One spring has to return the switch pad of a hand tool and also work a microswitch behind it. Set the origin at the fixing hole's centre on the carrier's deck; x points rearward, −y toward the pad, z up from the deck.

The hole takes a 2.2 mm screw. A rail behind the pad side has its inner face at y −4.7. It starts level with the hole, runs rearward and stands 4 mm high. The pad's round nose, 2 to 3 mm thick, touches the spring at (−27.7, −11.2), z 3.8, and moves it 2.5 mm inward. The switch's lever, 3.6 mm wide, has its tip at (−37.7, −8.5), z 3.2. It trips after 2.2 mm, give or take 1.1, is home 0.7 mm after that, and must not be forced once it is home. The finger should feel no more than 10 N. Expect 150,000 presses in the tool's life, and 20,000 tools a year.

Both jobs can be done by one leaf standing on edge, 0.3 mm thick, blanked from hard spring strip and formed on a multi-slide. It runs from the rail to a crest under the nose, and on from there as a finger 11.8 mm long to the switch's lever. The finger magnifies the nose's travel, so a late switch still trips, and it bends when the lever is home.

The leaf is about 25 mm long from root to crest. Pressing it 2.5 mm adds about 3 x 206,000 x 2.5 x 0.3 / (2 x 25²) = 370 MPa at the root, before the finger bends, which hard strip can bear many times if no corner raises it. So the leaf widens from 4 mm at the crest to 5 mm at the root and meets its tab in a 2.5 mm radius, clear of the tab's bend. All bends have an inside radius of at least 2.1 mm, seven thicknesses. The tab has one 2.4 mm hole, and the leaf's heel, the last 2.7 mm behind the hole's centre, rests against the rail. Life is to be tested.

The spring is drawn free, as it is formed. Formed to the line in which it sits, it would not press on the resting pad. So its root is bent 4.5° further than that line and its crest 2° less: the free crest stands about 2 mm further toward the pad, and the finger still just meets the lever once the pad is in. The leaf then holds the resting pad with 3 x 206,000 x 0.009 x 2 / 25³ = 0.7 N.

The strip is 0.3 mm thick because 0.35 mm would be too stiff for an early switch. At the lever the finger travels 2.5 x (1 + 1.5 x 10 / 25) = 4 mm. A lever that is home after 1.8 mm bends it by 2.2 mm, which in 0.35 mm strip takes 2.2 x 206,000 x 0.0143 / (10² x (10 / 3 + 25 / 4)) = 6.8 N. The nose must then give 1.6 x 6.8 N, and 2.5 N for the leaf: 13 N, where 10 N is allowed. Strip of 0.3 mm brings this to 13 x (0.3 / 0.35)³ = 8 N, to which the leaf's widening adds about 1 N. The root then bears at most 670 MPa from the leaf and 280 MPa from the finger, 950 MPa in all, a little over half the strength of hard strip.

CAD program (OpenSCAD, mm):

```openscad
/*
Pad spring, drawn free, as it is formed; the resting pad presses its crest in by about 2.

The brief's origin, the hole's centre on the deck, lies at (136.7, -10.3, 1) here; the axes run the same way.
*/

$fn = 96;
eps = 0.01;

RING_R = 28;
MOTOR_X = 20;
MOTOR_L = 66;
MOTOR_END = MOTOR_X + MOTOR_L;
LEAF_CREST = [109.6, -23.35];  // free; the resting pad's nose holds it at (109, -21.5)
DECK_HALF = 1;
CARRIER_HALF = 17;
RAIL_T = 2;
LEAF_T = 0.3;
LEAF_R = 2.1;
LEAF_LOW = 3.5;
LEAF_TOP = 7.5;
LEAF_ROOT = [133, RAIL_T - CARRIER_HALF];
LEAF_FINGER = 11.8;
LEAF_DROP = 5.8;
LEAF_SCREW_AT = [136.7, -10.3];
LEAF_TAB = 2.7;
LEAF_HOLE = 2.4;
// the leaf climbs toward its root and meets the tab in a wide radius, clear of the tab's bend
LEAF_CLIMB_X = 111;
LEAF_NECK = 6.5;
LEAF_NECK_TOP = 11.5;
LEAF_NECK_R = 2.5;

tab_from = LEAF_SCREW_AT.x - LEAF_TAB;
tab_to = LEAF_SCREW_AT.x + LEAF_TAB;
bend_y = LEAF_ROOT.y + LEAF_R + LEAF_T;
bend_z = DECK_HALF + LEAF_R + LEAF_T;

function polar(r, angle, about = [0, 0]) = about + r * [cos(angle), sin(angle)];

function unit(v) = v / norm(v);

// The arc of radius r that rounds corner p between its neighbours a and b.
function fillet(a, p, b, r) =
    let (
        u = unit(a - p),
        v = unit(b - p),
        half = acos(u * v) / 2,
        turn = sign(cross(v, u)) * (180 - 2 * half),
        centre = p + r / sin(half) * unit(u + v),
        start = p + r / tan(half) * u - centre,
        from = atan2(start.y, start.x),
        steps = ceil(abs(turn) * $fn / 360)
    )
    [for (k = [0:steps]) polar(r, from + turn * k / steps, centre)];

// An outline through [x, y, corner radius] corners.
function rounded(corners) =
    let (n = len(corners), points = [for (c = corners) [c.x, c.y]])
    [for (i = [0:n - 1])
        each corners[i][2] > 0
            ? fillet(points[(i + n - 1) % n], points[i], points[(i + 1) % n], corners[i][2])
            : [points[i]]];

// The outer face of the pad's spring when free: heel, root, crest and tip.
function leaf_line() =
    [[tab_to, LEAF_ROOT.y], LEAF_ROOT, LEAF_CREST, polar(LEAF_FINGER, 180 - LEAF_DROP, LEAF_CREST)];

// The pad's spring from above, as [x, y, corner radius]: along the outer face and back along the inner one.
function leaf_strip() =
    let (
        line = leaf_line(),
        heel = line[0],
        root = line[1],
        crest = line[2],
        tip = line[3],
        slope = atan2(root.y - crest.y, root.x - crest.x),
        root_turn = slope / 2,
        crest_turn = (slope + LEAF_DROP) / 2
    )
    [
        [each heel, 0],
        [each root, LEAF_R + LEAF_T],
        [each crest, LEAF_R + LEAF_T],
        [each tip, 0],
        [each polar(LEAF_T, 90 - LEAF_DROP, tip), 0],
        [each polar(LEAF_T / cos(crest_turn), 90 + (slope - LEAF_DROP) / 2, crest), LEAF_R],
        [each polar(LEAF_T / cos(root_turn), 90 + slope / 2, root), LEAF_R + 2 * LEAF_T],
        [heel.x, heel.y + LEAF_T, 0]
    ];

// The pad's spring seen from the pad, as [x, z, corner radius]; it runs on past the tip and the tab's bend.
function leaf_outline() = [
    [MOTOR_END, LEAF_LOW, 0],
    [LEAF_CLIMB_X, LEAF_LOW, 0],
    [tab_from, LEAF_NECK, LEAF_NECK_R],
    [tab_from, 0, 0],
    [tab_to, 0, 0],
    [tab_to, LEAF_NECK_TOP, 0],
    [tab_from, LEAF_NECK_TOP, 0],
    [LEAF_CLIMB_X, LEAF_TOP, 0],
    [MOTOR_END, LEAF_TOP, 0]
];

module outline() {
    rotate([90, 0, 0])
        linear_extrude(2 * RING_R, center = true)
            polygon(rounded(leaf_outline()));
}

// a leaf on edge, with a tab that is screwed to the deck
module leaf() {
    intersection() {
        translate([0, 0, bend_z])
            linear_extrude(LEAF_NECK_TOP - bend_z + eps)
                polygon(rounded(leaf_strip()));
        outline();
    }
}

// the bend and the flat tab, in one profile that reaches eps up into the leaf
module tab() {
    steps = ceil($fn / 4);
    tab_end = LEAF_SCREW_AT.y + LEAF_TAB - bend_y;
    translate([tab_from, bend_y, bend_z])
        rotate([90, 0, 90])
            linear_extrude(2 * LEAF_TAB)
                polygon([
                    [-LEAF_R - LEAF_T, eps],
                    for (k = [0:steps]) polar(LEAF_R + LEAF_T, 180 + 90 * k / steps),
                    [tab_end, -LEAF_R - LEAF_T],
                    [tab_end, -LEAF_R],
                    for (k = [0:steps]) polar(LEAF_R, 270 - 90 * k / steps),
                    [-LEAF_R, eps]
                ]);
}

module screw_hole() {
    translate(LEAF_SCREW_AT)
        cylinder(h = bend_z, d = LEAF_HOLE);
}

union() {
    leaf();
    difference() {
        tab();
        screw_hole();
    }
}
```
